- Top, back and heel of a snow blower's intake. It leads snow from the auger to the impeller.
- Datum: auger axis. Ground is 166 mm below it.
- Auger sweeps 280 mm diameter. Side walls stand 610 apart.
- Impeller drum: 300 inside, 304 outside, axis 60 above the datum, joined from behind; its mouth must be open.
- A chute ring of 200 diameter turns with its underside 304 above, centred 234 behind and 86 left.
- Scraper: 4 mm plate sloping at 42°, with M6 bolts at 80 and 240 each side of centre, 123 behind and 140 below.
- A tool clip needs a flat on the upper back and two M5 screws 85 apart.
- Snow to 500 deep, ice lumps, salt. 500 a year.

The intake needs a smooth path round the auger, but the chute ring sits just behind its top. A square corner there would hit the ring. I break the corner into three flats of 118 mm, turning 22.5° at each bend; the 45° flat passes the ring with 17 mm to spare and also takes the tool clip.

Everything comes from one 2 mm S235 sheet, 610 mm wide, with six brake bends. The back stands 26 mm behind the auger's sweep. Below, it turns forward at 42° as the scraper's seat, with notches at both ends for the scraper's own bends.

The impeller's opening is 300 mm, equal to the drum's bore, so no edge catches snow. It reaches above the back's top bend, and is therefore shaped to suit both the upright back and the flat above it.

At the front a 13 mm lip turns down and stiffens the long free edge.

CAD program (FreeCAD, mm):

```python
"""Shell.

x points to the left, y rearward, z up. The auger's axis, the brief's datum, lies at y = 160, z = 174.
"""

import FreeCAD as App
import Part
from FreeCAD import Vector
from math import atan2, cos, degrees, radians, sin, sqrt, tan

SHEET = 2
CLEAR = {4: 4.5, 5: 5.5, 6: 6.6, 8: 9, 10: 11, 12: 13, 16: 16.5}  # bolt holes
MOUTH_W = 610
HEAD_TOP = 594
HEAD_FOOT = 24
HEAD_FRONT = -12
LIP_H = 13
TOP_L = 102
FACET_L = 118
FACET_ANGLE = 22.5
HEEL_Z, HEEL_ANGLE = 74, 42
SCRAPER_SPAN = (-20, 28)
SCRAPER_BOLT_AT = 15
SCRAPER_BOLT_X = (-240, -80, 80, 240)
AUGER_Z = 174
DRUM_D = 304
WORM_OFFSET = 60
IMPELLER_Z = AUGER_Z + WORM_OFFSET
TOOL_ALONG = 62
CLIP_SCREW_X = (-45, 40)
HEAD_BACK = HEAD_FRONT + TOP_L + FACET_L * sum(cos(radians(FACET_ANGLE * k)) for k in (1, 2, 3))
HEEL_Y = HEAD_BACK - (HEEL_Z - HEAD_FOOT) / tan(radians(HEEL_ANGLE))
X = Vector(1, 0, 0)


def polar(r, angle, about=(0, 0)):
    return (about[0] + r * cos(radians(angle)), about[1] + r * sin(radians(angle)))


def strip(corners, t, x):
    """The section, at x, of a bent sheet that lies to the left of the corners (y, z); all bends turn left, the inner radius is one thickness."""
    ways = [degrees(atan2(b[1] - a[1], b[0] - a[0])) for a, b in zip(corners, corners[1:])]
    near, far = [[corners[0]]], [[polar(t, ways[0] + 90, corners[0])]]
    for corner, before, after in zip(corners[1:], ways, ways[1:]):
        turn = (after - before) % 360
        centre = polar(2 * t / cos(radians(turn / 2)), before + turn / 2 + 90, corner)
        angles = [before - 90, before + turn / 2 - 90, before + turn - 90]
        near.append([polar(2 * t, a, centre) for a in angles])
        far.append([polar(t, a, centre) for a in angles])
    near.append([corners[-1]])
    far.append([polar(t, ways[-1] + 90, corners[-1])])
    runs = [[Vector(x, *p) for p in run] for run in near + [run[::-1] for run in far[::-1]]]
    edges = []
    for run, following in zip(runs, runs[1:] + runs[:1]):
        if len(run) == 3:
            edges.append(Part.Arc(*run).toShape())
        edges.append(Part.LineSegment(run[-1], following[0]).toShape())
    return Part.Face(Part.Wire(edges))


def block(xs, ys, zs, at=App.Placement()):
    """A box between limits."""
    limits = (xs, ys, zs)
    box = Part.makeBox(*[abs(b - a) for a, b in limits], Vector(*[min(pair) for pair in limits]))
    return box.transformed(at.toMatrix())


def holes(d, *centres, plane, span):
    return [
        Part.makeCylinder(d / 2, span[1] - span[0], Vector(x, y, span[0])).transformed(plane.toMatrix())
        for x, y in centres
    ]


CROWN = [(HEAD_FRONT + TOP_L, HEAD_TOP)]
for _k in (1, 2, 3):
    CROWN.append(polar(FACET_L, -FACET_ANGLE * _k, CROWN[-1]))
HEEL = App.Placement(Vector(0, HEEL_Y, HEAD_FOOT), App.Rotation(X, HEEL_ANGLE))  # the scraper's seat: y up the slope, z into the housing
CLIP_SEAT = App.Placement(Vector(0, *polar(TOOL_ALONG, -2 * FACET_ANGLE, CROWN[1])), App.Rotation(X, -2 * FACET_ANGLE))


def on_heel(along, inward):
    point = HEEL.multVec(Vector(0, along, inward))
    return (point.y, point.z)


def shell_section():
    corners = [on_heel(3, 0), (HEAD_BACK, HEEL_Z), *CROWN[::-1], (HEAD_FRONT + 2, HEAD_TOP), (HEAD_FRONT + 2, HEAD_TOP - LIP_H)]
    return strip(corners, SHEET, -MOUTH_W / 2)


def make_shell():
    r, lean = DRUM_D / 2 - SHEET, 90 - 3 * FACET_ANGLE
    facet = App.Placement(Vector(0, *CROWN[3]), App.Rotation(X, lean - 90))

    # the impeller's opening, cut square to the back and to the facet above it
    back = Part.makeCylinder(r, 12, Vector(0, HEAD_BACK - 6, IMPELLER_Z), Vector(0, 1, 0))
    back = back.cut(block((-r, r), (0, 400), (CROWN[3][1] - 3, 600)))
    middle = (CROWN[3][1] - IMPELLER_Z) / cos(radians(lean))
    ellipse = Part.Ellipse(
        Vector(0, middle + r / cos(radians(lean)), -6),
        Vector(-r, middle, -6),
        Vector(0, middle, -6),
    )
    top = Part.Face(Part.Wire(ellipse.toShape())).extrude(Vector(0, 0, 12))
    top = top.cut(block((-2 * r, 2 * r), (-3, 4 * r), (-7, 7)))
    top = top.transformed(facet.toMatrix())
    chord = sqrt(r ** 2 - (CROWN[3][1] - IMPELLER_Z) ** 2)
    cuts = [
        back,
        top,
        block((-chord, chord), (HEAD_BACK - 8, HEAD_BACK + 6), (CROWN[3][1] - 6, CROWN[3][1])),
        block((-chord, chord), (-6, 2), (-6, 6), at=facet),
    ]

    cuts += holes(CLEAR[6], *[(x, SCRAPER_BOLT_AT) for x in SCRAPER_BOLT_X], plane=HEEL, span=(-1, 4))
    for s in (1, -1):  # room for the bends of the scraper
        cuts.append(block((s * (MOUTH_W / 2 - 3), s * MOUTH_W), (0, SCRAPER_SPAN[1] + 1), (-1, 4), at=HEEL))
    cuts += holes(CLEAR[5], *[(x, -20) for x in CLIP_SCREW_X], plane=CLIP_SEAT, span=(-4, 1))

    part = shell_section().extrude(Vector(MOUTH_W, 0, 0))
    for tool in cuts:
        part = part.cut(tool)
    return part.removeSplitter()


result = make_shell()
Part.show(result)
```
